Splash water must stay out of the opening for the power switch in a crane's column, to IP44, and this part seals the switch's cover against a flat steel frame. The frame's window is 64 mm wide and 66 mm high with 7 mm corners; round the same centre the cover has a recess of 72 x 74 mm with 11 mm corners, 2 mm deep, and its rim is drawn hard onto the frame by four M4 screws in 4.5 mm holes, 66 mm apart across and 80 mm upward. The cover comes off for service and is put back by one person who also has to handle the switch and its cables, at -10 to +40 °C; 300 a year.

With the cover's rim on the frame, a gap of exactly 2 mm is left for the seal, however hard the screws are tightened. I fill it with closed-cell EPDM foam 3 mm thick, which is squeezed by a third. Foam yields that far under four small screws, and closed cells don't soak up water.

The ring is die-cut from sheet. Its outside, 72 x 74 mm with 11 mm corners, fits the recess, whose wall keeps the foam from creeping outward. Its inside matches the window, so nothing hangs into the way of the switch. That leaves a band 4 mm wide all round.

The band runs inside the screws, with 2.9 mm between its rounded corners and their holes. Water that gets in past a screw therefore still stands outside the seal. An adhesive backing holds the ring in the cover, so it can't fall out while the switch is being connected.

The model, in CadQuery:

```python
"""Cover gasket."""

import cadquery as cq

WINDOW_W = 64
WINDOW_H = 66
WINDOW_R = 7
GASKET_T = 3  # closed-cell EPDM foam, self-adhesive, at its free thickness
GASKET_W = 4
GASKET_OUTLINE = (WINDOW_W + 2 * GASKET_W, WINDOW_H + 2 * GASKET_W, WINDOW_R + GASKET_W)

# Under the cover, inside its screws
outline_w, outline_h, outline_r = GASKET_OUTLINE
window = (
    cq.Workplane("XY")
    .rect(WINDOW_W, WINDOW_H)
    .extrude(GASKET_T)
    .edges("|Z")
    .fillet(WINDOW_R)
)
gasket = (
    cq.Workplane("XY")
    .rect(outline_w, outline_h)
    .extrude(GASKET_T)
    .edges("|Z")
    .fillet(outline_r)
    .cut(window)
)

result = gasket
```
